- Wheel centre for a hand-pulled wagon, at walking pace on pavement, grass and gravel.
- Datum: the wheel's axis and mid-width.
- It turns on a fixed, plated steel sleeve, 10 mm in diameter, between fork cheeks 36 mm apart.
- A soft tyre, 120 mm across and 30 mm wide, is moulded round it. The tyre must not roll off sideways, and needs at least 5 mm of its own depth outside this piece.
- Radial load: up to 600 N, when a heavy item stands over one wheel.
- Sand and water reach the bearing; grease is allowed.
- Four per wagon, 400,000 a year.

At 600 N the sleeve presses on the bore with 600/(10 x 35.2) = 1.7 MPa, which greased PP takes at walking pace. No separate bearing is needed. The hub is 35.2 mm long, which leaves 0.8 mm of end play between the cheeks. The 10.2 mm bore is drilled after moulding, because a drafted bore would carry the load at one end only.

Thick spokes would sink and cool slowly. Instead, five pockets in each face alternate with five in the other and leave a folded disc with walls of 2 to 2.4 mm. It is stiff sideways and opens straight out of a two-part mould.

The tyre is held by shape. Outside the 48 mm radius rim, a thin disc carries a ring 18 mm wide, and the tyre flows in behind it on both sides. The ring ends at 53.5 mm radius, so 6.5 mm of tyre remains outside it. The gate sits on this ring, where the tyre hides it.

The part in CadQuery (millimetres):

```python
"""Hub."""

from math import cos, radians, sin, sqrt, tan
import cadquery as cq

TYRE_W = 30
RIM_R = 48
HUB_WALL = 2.4
WEB = 9
FLUTES = 5
KEY_R, KEY_W = 53.5, 18  # ring that keys the tyre
SLEEVE_D = 10
FORK_IN = 36
HUB_BORE = SLEEVE_D + 0.2
HUB_L = FORK_IN - 0.8


def flute(z, r_in, r_out, inset=0):
    """The outline of a flute at height z, drawn in by inset on all sides."""
    angle = radians(90 / FLUTES)
    apex = 2.2 + inset / sin(angle)
    r_in, r_out = r_in + inset, r_out - inset

    def corner(r):
        reach = sqrt(r**2 - (apex * sin(angle)) ** 2) - apex * cos(angle)
        return apex + reach * cos(angle), reach * sin(angle)

    (xi, yi), (xo, yo) = corner(r_in), corner(r_out)
    return (
        cq.Workplane("XY", origin=(0, 0, z))
        .moveTo(xi, -yi)
        .lineTo(xo, -yo)
        .threePointArc((r_out, 0), (xo, yo))
        .lineTo(xi, yi)
        .threePointArc((r_in, 0), (xi, -yi))
        .close()
        .val()
    )


def make_hub():
    """Its straight bore runs greased on the sleeve over its whole length."""
    half, boss, bore, lean = TYRE_W / 2, HUB_L / 2, HUB_BORE / 2, tan(radians(1))
    inner, outer = bore + 3, RIM_R - HUB_WALL - 0.4
    corners = [(KEY_R - 0.2, KEY_W / 2), (KEY_R - 1.8, KEY_W / 2), (KEY_R - 2, HUB_WALL / 2), (RIM_R, HUB_WALL / 2),
               (RIM_R - half * lean, half), (outer + 0.5, half), (outer, WEB), (inner, WEB), (inner - 0.3, boss), (bore, boss)]
    hub = (
        cq.Workplane("XZ")
        .polyline([(KEY_R, 0), *corners, *[(x, -z) for x, z in reversed(corners)]])
        .close()
        .revolve(360, (0, 0, 0), (0, 1, 0))
    )

    depth = 2 * WEB - HUB_WALL
    r_in, r_out = inner + 0.3, outer - 0.3
    pocket = cq.Workplane(obj=cq.Solid.makeLoft([
        flute(WEB, r_in, r_out),
        flute(WEB - depth, r_in, r_out, depth * tan(radians(2.5))),
    ]))
    opposite = pocket.rotate((0, 0, 0), (0, 1, 0), 180)
    for i in range(FLUTES):  # the flutes of the two faces alternate
        for tool in (pocket, opposite):
            hub = hub.cut(tool.rotate((0, 0, 0), (0, 0, 1), i * 360 / FLUTES))
    return hub


result = make_hub()
```
